A quadcopter's battery hangs beneath its frame, and this part locates it there. Its datum is the craft's vertical axis at the lower ends of four posts, 3.6 mm across and tapped M2, at x ±11 mm and y 26 and -21.5 mm (y forward); they are joined by countersunk M2 screws with 3.8 mm heads from below. The packs weigh 100 g, measure 58 to 62 mm lengthwise, 31 mm wide and 30 mm high, and sit centred 3 mm forward of the axis, held up by a strap 12.5 mm wide and 1.1 mm thick that must stay with the craft when the pack is out. A hard landing makes the pack pull down with 65 N, and side knocks push it endways. At the tail, a spare plug of 5.2 x 3.7 mm needs a place to hang by its leads. Make 2,000 a year, light.

The pack needs locating on four sides and a free way in from below, so the tray is a shallow box, open downward. At its floor it measures 63 x 33 mm inside, for packs up to 62 x 31 mm. End tongues 16 mm deep stop the pack from sliding out endways, while 7 mm sides leave it easy to grasp.

The strap weaves over the side rails and under a 6.4 mm spine, through two slots 26.5 mm long, and so stays on when the pack is out. Each rail takes half of the 65 N: 32.5 x 26.5 / 4 = 215 N mm on a wall about 1.45 x 7 mm gives 18 MPa. On its way under the spine the strap also draws each rail inward with up to 32 N, across the thin wall: 32 x 26.5 / 8 = 106 N mm on 7 x 1.45 mm gives 43 MPa if the floor holds the rail's ends rigidly, and twice that if they can turn. Both pulls stretch the rail's lower inner edge, so their stresses add: 9 + 43 = 52 MPa with rigid ends, 18 + 86 = 104 MPa with free ones. The nylon (PA6) yields at about 60 MPa, so the rails as drawn are not yet proven. The two strap slots must end 13 mm from the middle instead of 15.9 mm, which makes the floor along each rail 5 mm wide, out to the wall's face. Even with free ends, the inward pull's 32 x 26.5 / 4 = 212 N mm on 1.8 x 5 mm then gives 28 MPa, or 46 MPa with the downward pull's 18 MPa, for 0.3 g more. The rails and the narrow strips of floor that pass this load on to the posts are still to be drop-tested.

Further slots lighten the 1.8 mm floor, and its four screw holes are countersunk so that the heads do not press into the pack. A loop at the tail, 10.8 x 4.1 mm inside, keeps the spare plug from swinging; its leads hold it up. Everything opens downward and the walls have 0.5° of draft, so a plain two-part mould makes it.

The model, in CadQuery:

```python
"""Battery tray. Hangs from its top face at z = 0; the pack lies between its walls and two end tongues."""

import math
import cadquery as cq

def tan(degrees):
    return math.tan(math.radians(degrees))


def rounded(width, height, radius):
    return cq.Sketch().rect(width, height).vertices().fillet(radius)


FINE_DRAFT = 0.5
M2_CLEAR = 2.2
LEAD_IN = 0.3  # chamfer where one piece enters another
POST_X, POST_FRONT, POST_REAR = 11, 26, -21.5
POSTS = [(side * POST_X, y) for y in (POST_FRONT, POST_REAR) for side in (1, -1)]
TRAY_W, TRAY_REAR, TRAY_FRONT, TRAY_R = 36, -30, 36, 3
TRAY_FLOOR, TRAY_WALL, TRAY_SIDE, TRAY_ROOT_R = 1.8, 1.5, 7, 0.5
TONGUE_H, TONGUE_ROOT, TONGUE_TIP = 16, 23, 7
SPINE_W = 6.4
TRAY_SLOTS = [(SPINE_W / 2, 15.9, -12.5, 14, 2.5), (2.9, 8, 20.4, 31.2, 2), (13.7, 15.9, 20.6, 31.2, 1),
              (SPINE_W / 2, 7.9, -25, -15.5, 2), (13.9, 15.9, -25, -15.5, 0.9)]  # x from, to; y from, to; radius
TRAY_HOLE, TRAY_HOLE_AT = 1.8, (9, 17.3)
LOOP_W, LOOP_L, LOOP_BAR = 13, 5.2, 1.1
SUNK_D = 3.8

length, middle = TRAY_FRONT - TRAY_REAR, (TRAY_FRONT + TRAY_REAR) / 2
tray = (
    cq.Workplane(origin=(0, middle, 0))
    .placeSketch(rounded(TRAY_W, length, TRAY_R))
    .extrude(-TONGUE_H, taper=FINE_DRAFT)
)
grow = (TONGUE_H - TRAY_FLOOR) * tan(FINE_DRAFT) - TRAY_WALL
cavity = (
    cq.Workplane(origin=(0, middle, -TONGUE_H))
    .placeSketch(rounded(TRAY_W + 2 * grow, length + 2 * grow, TRAY_R + grow))
    .extrude(TONGUE_H - TRAY_FLOOR, taper=FINE_DRAFT)
)
tray = tray.cut(cavity).faces(">Z[-2]").edges().fillet(TRAY_ROOT_R)
tray = tray.newObject(tray.faces("<Z").val().innerWires()[0].Edges()).chamfer(2 * LEAD_IN)

cut = (
    cq.Workplane("XZ", origin=(0, length, 0))
    .polyline([(TONGUE_TIP / 2, -TONGUE_H - 0.01), (TRAY_W, -TONGUE_H - 0.01),
               (TRAY_W, -TRAY_SIDE), (TONGUE_ROOT / 2, -TRAY_SIDE)])
    .close()
    .extrude(2 * length)
    .edges(cq.selectors.NearestToPointSelector((TONGUE_ROOT / 2, 0, -TRAY_SIDE)))
    .fillet(2)
)
tray = tray.cut(cut).cut(cut.mirror("YZ"))

# a loop at the tail, in which a spare plug hangs
loop = (
    cq.Workplane(origin=(0, TRAY_REAR - LOOP_L / 2 + 1, 0))
    .placeSketch(rounded(LOOP_W, LOOP_L + 2, 2))
    .extrude(-TRAY_FLOOR)
)
eye = (
    cq.Workplane(origin=(0, TRAY_REAR - (LOOP_L - LOOP_BAR) / 2, 0))
    .placeSketch(rounded(LOOP_W - 2 * LOOP_BAR, LOOP_L - LOOP_BAR, 0.8))
    .extrude(-TRAY_FLOOR)
)
tray = tray.union(loop.cut(eye))

for x0, x1, y0, y1, radius in TRAY_SLOTS:
    slot = (
        cq.Workplane(origin=((x0 + x1) / 2, (y0 + y1) / 2, 0))
        .placeSketch(rounded(x1 - x0, y1 - y0, radius))
        .extrude(-TRAY_FLOOR - TRAY_ROOT_R)
    )
    tray = tray.cut(slot).cut(slot.mirror("YZ"))

tray = (
    tray.copyWorkplane(cq.Workplane("XY"))
    .pushPoints([(side * TRAY_HOLE_AT[0], TRAY_HOLE_AT[1]) for side in (1, -1)])
    .circle(TRAY_HOLE / 2)
    .cutBlind(-TRAY_FLOOR - TRAY_ROOT_R)
)
tray = (
    tray.copyWorkplane(cq.Workplane("YX", origin=(0, 0, -TRAY_FLOOR)))
    .pushPoints([(y, x) for x, y in POSTS])
    .cskHole(M2_CLEAR, SUNK_D, 90, TRAY_FLOOR)
)

result = tray
```
